This is the ground-side half of a hollow arm that joins a drone's rotor pod to its body. Origin on the rotor axis at the arm's seam; the body lies toward -x, the ground toward +z; mm.

- Upper half: meets it at z 0. Its post, 3.4 across, passes through at x -23.8 up to z 6.2.
- Drive carrier: a plate between z 0 and 1, to be clamped at three 1.1 mm pins that stand to z 2.9, at radius 9.7 and 0°, ±108°.
- Pod cover: seats at z 6.2 on an outline of radius 12.2, drawn out to x -27.4. Motor and leads pass through.
- Body socket: two shells that meet at z 0 and close over the arm along z. It starts at x -35, 13.4 wide outside, and widens by 0.15 mm per mm toward the body, with 1 mm walls and its roof inside at z 3.5. Two 4.8 mm bosses at (-42.5, ±4.6) leave a gap from z 0 to 1.2 between them and the other shell's posts; a 1.4 mm screw through each clamps what lies in it.

A landing pushes 5 N toward -z on the rotor axis; a knock pulls along the arm. 400,000 a year.

The landing load sits 42.5 mm from the clamping bosses, so it puts about 5 x 42.5 = 210 N mm into the root. A flat tongue alone would carry that in bending. I therefore add a keel, 2.4 mm wide and 3.4 mm high, which runs in to x -48 and bears on the socket's roof.

The tongue is 1.2 mm thick and fills the gap between the bosses. A cross bar behind them hooks on when the arm is pulled outward, to spare the screw holes. The bar stands 0.13 mm off the bosses, and 1.6 mm holes would leave the 1.4 mm screws only 0.1 mm a side, so the holes would take the pull first. I therefore make them 1.8 mm; that leaves 0.2 mm, and the bar hooks on first.

The rest is a 1 mm shell: a pod with an open top for the motor, a tapering arm, and a spigot with 0.1 mm play in the socket. Three bosses come down to z 1 and press the carrier's plate onto its seat, with bores that clear the pins by 0.1 mm a side. I mould it in ABS, which is tough enough for knocks. All faces draw along z, so the mould simply opens and shuts.

CAD program (build123d, mm):

```python
"""Lower arm."""

import functools
import math
from itertools import accumulate
from build123d import *

DRAFT, PIN_DRAFT = 1.0, 0.6
SHELL = 1.0
WALL = 1.0
PLAY = 0.1
CLEAR_D = 1.8
POST_D = 3.4
SEAM, ARM_HALF, ARM_TAPER, ARM_R = 35, 6.7, 0.075, 1.8
ARM_LOW = 4.5
ARM_NECK = 12
STUB_SCREWS = [(-42.5, s * 4.6) for s in (-1, 1)]
SPIGOT_END = 39.5
TONGUE_END = 46.4
TONGUE_T = 1.2
KEEL_END = 48
KEEL_W = 2.4
STUB_BOSS_D = 4.8
POD_R = 12.2


def polar(r, degrees):
    return r * math.cos(math.radians(degrees)), r * math.sin(math.radians(degrees))


POD = (*(polar(POD_R, a) for a in (0, 30, 60, 90, 112)), (-10, 8.4), (-15, 5.7), (-20, 4.35), (-24, 3.9), (-26.4, 2.6), (-27.4, 0))
PLINTH_Z = 6.2
PLINTH = ((0, 0, -0.3), (PLINTH_Z, 0, 0))
TAIL_X = -23.8
SPIDER_T = 1.0
CARRIER_PINS = [polar(9.7, a) for a in (0, 108, -108)]
PIN_D = 1.1
PIN_BOSS_D = 4.1


def tan(degrees):
    return math.tan(math.radians(degrees))


def peg(d, root, tip, draft=PIN_DRAFT):
    """A drafted boss or core pin, d across at its tip."""
    way = Plane((0, 0, root), z_dir=(0, 0, tip - root))
    return Solid.make_cone(d / 2 + abs(tip - root) * tan(draft), d / 2, abs(tip - root), way) if draft else Solid.make_cylinder(d / 2, abs(tip - root), way)


def slab(x, y, root, tip, draft=PIN_DRAFT):
    """A drafted rib or blade, x by y at its tip."""
    more = abs(tip - root) * tan(draft)
    way = Plane((0, 0, root), x_dir=(1, 0, 0), z_dir=(0, 0, tip - root))
    return Solid.extrude_taper(Face.make_rect(x + 2 * more, y + 2 * more, way), (0, 0, tip - root), draft)


def both_sides(half):
    return [*half, *((-x, y) for x, y in half[-2:0:-1])] if half[0][0] == 0 else [*half, *((x, -y) for x, y in half[-2:0:-1])]


def mix(a, b, share):
    return tuple(p + (q - p) * share for p, q in zip(a, b))


def eased(rows, count=13):
    """Waterlines along the Bezier curve that has these rows as its corners: it never overshoots them."""
    def at(corners, t):
        return corners[0] if len(corners) == 1 else at([mix(a, b, t) for a, b in zip(corners, corners[1:])], t)
    return [at(rows, k / (count - 1)) for k in range(count)] if len(rows) > 2 else rows


def waterline(points, spacing):
    steps = [0, *accumulate(math.dist(a, b) for a, b in zip(spacing, spacing[1:] + spacing[:1]))]
    way = (points[1] - points[-1]).normalized() * (points[1] - points[0]).length / steps[1]
    return Wire([Edge.make_spline([*points, points[0]], [way, way], parameters=steps, scale=False)])


def skin(rings, inset, spacing):
    """A smooth solid through rings of points, from its open rim to its flat top; with an inset, the room in it."""
    sense = math.copysign(1, sum(a.cross(b).Z for a, b in zip(rings[0], rings[0][1:])))
    up, wires = math.copysign(1, rings[-1][0].Z - rings[0][0].Z), []
    for k, ring in enumerate(rings):
        t, points = k / (len(rings) - 1), []
        for a, b, c, below, above in zip(ring[-1:] + ring, ring, ring[1:] + ring[:1], rings[max(k - 1, 0)], rings[min(k + 1, len(rings) - 1)]):
            out = ((c - b).normalized() + (b - a).normalized()).cross(above - below if k else Vector(0, 0, up)).normalized() * sense * up
            points.append(b - Vector(out.X, out.Y, out.Z * (1 - (1 - t) ** 8 - t ** 8) + up * t ** 8) * inset)
        wires.append(waterline(points, spacing))
    return Solid.make_loft(wires)


@functools.cache
def pod(levels, top=POD, inset=0.0):
    """A teardrop that runs from the pod's outline into another."""
    def between(share):
        return both_sides([mix(a, b, share) for a, b in zip(POD, top)])
    rings = [[Vector(x - set_in * (x + 3) / (POD_R + 3), y - set_in * y / POD_R, z) for x, y in between(share)] for z, share, set_in in eased(levels)]
    return skin(rings, inset, between(0.4))


def arm_half(reach):
    return ARM_HALF + ARM_TAPER * (reach - SEAM)


@functools.cache
def beam(near, far, high, inset=0.0):
    """One half of the tapering arm, between two distances from the rotor axis."""
    with BuildPart() as bar:
        with BuildSketch():
            Polygon(*[(-r, s * (arm_half(r) - inset)) for r, s in ((near, -1), (near, 1), (far, 1), (far, -1))], align=None)
        extrude(amount=abs(high) - inset, taper=DRAFT)
        fillet([e for e in bar.faces().sort_by(Axis.Z)[-1].edges() if abs(e.center().Y) > 1], max(ARM_R - inset, 0.4))
    return bar.part.solid() if high > 0 else bar.part.solid().mirror(Plane.XY)


def spigot(high, inset=0.0, end=SPIGOT_END):
    return beam(SEAM - 1.5, end - inset, high, SHELL + PLAY + inset)


with BuildPart() as room:
    add([pod(PLINTH, POD, WALL), beam(ARM_NECK + 1, SEAM - 1.2, ARM_LOW, WALL), spigot(ARM_LOW, WALL)])
    with Locations(*CARRIER_PINS):
        add(peg(PIN_BOSS_D, PLINTH_Z, SPIDER_T), mode=Mode.SUBTRACT)
with BuildPart() as opening:
    add(pod(((PLINTH_Z - 1.6, 0, 0), (PLINTH_Z + 2, 0, 0.1)), POD, WALL + 0.2))
    split(bisect_by=Plane.YZ.offset(TAIL_X + 4))
    with Locations(*CARRIER_PINS):
        add(peg(PIN_BOSS_D + 0.4, 0, PLINTH_Z + 1, 0), mode=Mode.SUBTRACT)
with BuildPart() as arm:
    add([pod(PLINTH), beam(ARM_NECK, SEAM, ARM_LOW), spigot(ARM_LOW)])
    with BuildSketch():  # tongue, clamped between the stub's bosses
        Polygon(*[(-r, s * (arm_half(r) - SHELL - 0.15)) for r, s in ((SPIGOT_END - 0.5, -1), (SPIGOT_END - 0.5, 1), (TONGUE_END, 1), (TONGUE_END, -1))], align=None)
        fillet(vertices().group_by(Axis.X)[0], 0.7)
        with Locations(*STUB_SCREWS):
            Circle(CLEAR_D / 2, mode=Mode.SUBTRACT)
    extrude(amount=TONGUE_T)
    with Locations((-(SPIGOT_END - 0.5 + KEEL_END) / 2, 0)):  # keel: bears on the stub's roof under thrust and in a landing
        add(slab(KEEL_END - SPIGOT_END + 0.5, KEEL_W, 0, ARM_LOW - SHELL - PLAY, DRAFT))
    hook = STUB_BOSS_D / 2 + PLAY - STUB_SCREWS[0][0]
    with Locations((-(hook + TONGUE_END) / 2, 0)):  # cross bar: hooks behind the bosses, 0.13 off them; the tongue's holes have 0.2 a side round the screws, so that a knock doesn't load them
        add(slab(TONGUE_END - hook - 0.1, 2 * (arm_half(hook) - SHELL - 1), 0, ARM_LOW - SHELL - PLAY))
    add([room.part, opening.part], mode=Mode.SUBTRACT)
    with Locations((TAIL_X, 0)):
        add(peg(POST_D + 0.25, PLINTH_Z - 2, PLINTH_Z + 1, 0), mode=Mode.SUBTRACT)
    with Locations(*CARRIER_PINS):
        add(peg(PIN_D + 2 * PLAY, 0, PLINTH_Z - 1.2), mode=Mode.SUBTRACT)

result = arm.part
```
